A 40 mm cable conduit enters the elbow of a robot arm through this part, which closes an L-shaped opening in the casting's flat side. From the conduit's axis the opening runs 28 mm forward and 111 back, 31 down and 9 up, and over its front 71 mm it rises to 29 up; the land round it is flat and at least 15 mm wide. The conduit's fitting has an M40 thread 12 mm long and a 46 mm hexagon outside, and is held by a locknut 6 mm thick and 48 across flats inside. The conduit flexes as the elbow turns through 218 degrees, oil mist must stay out, and the yearly need is ten.

Everything here lies in one plane, so a flat laser-cut blank is enough. I take 3 mm 5052-H32, tumbled and left bare.

The thickness follows from the fitting: 3 mm of plate and 6 mm of locknut use 9 of its 12 mm of thread. The hole is 40.5 mm, a free fit for the M40 thread.

The outline repeats the opening's L shape, 11 to 12 mm larger, and so stays within the 15 mm land. Five M4 screws hold it, each 6 mm in from the edges, at every outer corner of the L. The inner corner needs none, as the screw above it is only 15 mm away. Liquid sealant under the plate and under the fitting's hexagon keeps out the mist.

A second hole of 6.6 mm is a spare entry, closed with an M6 screw, a bonded seal and a nut inside.

CAD program (FreeCAD, mm):

```python
"""Conduit plate, drawn in its place on the elbow.

The origin lies on the axis that the elbow turns about, which runs along x; forward is -y and up is +z.
The conduit's axis is at y = -48, z = 152, and the plate lies on the casting at x = -135, with its outside toward -x.
"""

import math
import FreeCAD as App
import Part
from FreeCAD import Vector

CLEARANCE = {3: 3.4, 4: 4.5, 5: 5.5, 6: 6.6, 8: 9, 10: 11, 12: 13.5, 14: 15.5, 16: 18}
CONDUIT = 40
BARREL_LEFT = -135
PORT_PLATE = ((-87, 109), (74, 109), (74, 173), (6, 173), (6, 193), (-87, 193))
PORT_T = 3
PORT = (-48, 152)
SPARE_PORT = (11, 134)
X = Vector(1, 0, 0)


def bore(spot, d):
    """A cutter through the plate, from its outside."""
    return Part.makeCylinder(d / 2, PORT_T, Vector(BARREL_LEFT - PORT_T, *spot), X)


PORT_MID = (sum(u for u, v in PORT_PLATE) / len(PORT_PLATE), PORT[1])
PORT_HOLES = [bore((u + math.copysign(6, PORT_MID[0] - u), v + math.copysign(6, PORT_MID[1] - v)), CLEARANCE[4]) for u, v in PORT_PLATE[:3] + PORT_PLATE[4:]]
SPARE_HOLE = bore(SPARE_PORT, CLEARANCE[6])
PORT_BORE = bore(PORT, CONDUIT + 0.5)

corners = [Vector(BARREL_LEFT - PORT_T, u, v) for u, v in PORT_PLATE]
plate = Part.Face(Part.makePolygon(corners + corners[:1])).extrude(X * PORT_T)
plate = plate.makeFillet(3, [e for e in plate.Edges if abs(e.BoundBox.XLength - PORT_T) < 0.01])
plate = plate.cut([PORT_BORE, *PORT_HOLES, SPARE_HOLE])

result = plate
Part.show(result)
```
